- Supports the undriven cheek of a fork that straddles a servo in a robot arm.
- Datum: the servo's raised face, z = 0. The cheek's inner face is at z = 5.0, but bending may put it 0.5 mm either way.
- The horn goes in last, sideways, between servo and cheek.
- A fixed brass bush, 5.95 mm across, is then pushed through the cheek's 8 mm opening. It ends at z = 5.1 under a screw head 7 mm wide.
- Two 2-56 screws on a 16.7 mm circle hold the horn to the cheek and reach 4.35 mm into it.
- Radial load up to 31 N; slow swings through 180°, no lubrication.
- 1,500 a year.

Sliding in sideways rules out any hub, so this is a flat disc: 22 mm across and 4.5 mm thick in a 5 mm gap. Acetal runs dry on brass, and it is turned, reamed and tapped from bar.

The bore is 6 mm, 0.05 mm over the bush. A pocket 7.5 mm wide and 0.4 mm deep lets the disc move out round the screw head. With the cheek in its nominal place, the disc has 0.5 mm free towards the servo and 0.5 mm towards the head. It therefore follows the cheek wherever bending has put it, and the screws don't pull the fork out of shape.

The pocket leaves 4.1 mm of bore. At 31 N the pressure is 31 / (5.95 × 4.1) = 1.3 MPa, low for acetal.

Four holes are tapped right through. The two screws use nearly the full thickness, which suits threads in plastic.

The part in CadQuery (millimetres):

```python
"""Idler horn. Without a hub, it slides in between the servo and the fork; the bush follows through the cheek.
Here z = 0 is the middle of the servo; its raised face, the brief's datum, is at z = 19.15."""

import cadquery as cq

INCH = 25.4
UNC2 = 0.086 * INCH
PATTERN_R = 16.7 / 2
SERVO_H = 38.3
FIELD = SERVO_H / 2  # the raised middle of each broad face
RECESS_DEPTH = 0.5
BOSS_FACE = FIELD - RECESS_DEPTH
HORN_D = 22
HORN_FACE = FIELD + 5
HORN_SEAT_D = 7.5
BUSH_D = 6
BUSH_L = 5.6
IDLER_FLOAT = 0.5  # each way along its bush, so that the idler horn follows the fork's width as bent
IDLER_BACK, IDLER_SEAT = FIELD + IDLER_FLOAT, BOSS_FACE + BUSH_L - IDLER_FLOAT
BREAK = 0.3

# A disc with four tapped holes. The centre screw's seat is sunk in its face.
result = (
    cq.Workplane("XY", origin=(0, 0, IDLER_BACK))
    .circle(HORN_D / 2)
    .extrude(HORN_FACE - IDLER_BACK)
    .edges("%CIRCLE")
    .chamfer(BREAK)
    .faces(">Z")
    .workplane(origin=(0, 0, HORN_FACE))
    .cboreHole(BUSH_D, HORN_SEAT_D, HORN_FACE - IDLER_SEAT)
    .faces(">Z")
    .workplane(origin=(0, 0, HORN_FACE))
    .polarArray(PATTERN_R, 0, 360, 4)
    .hole(UNC2)
)
```
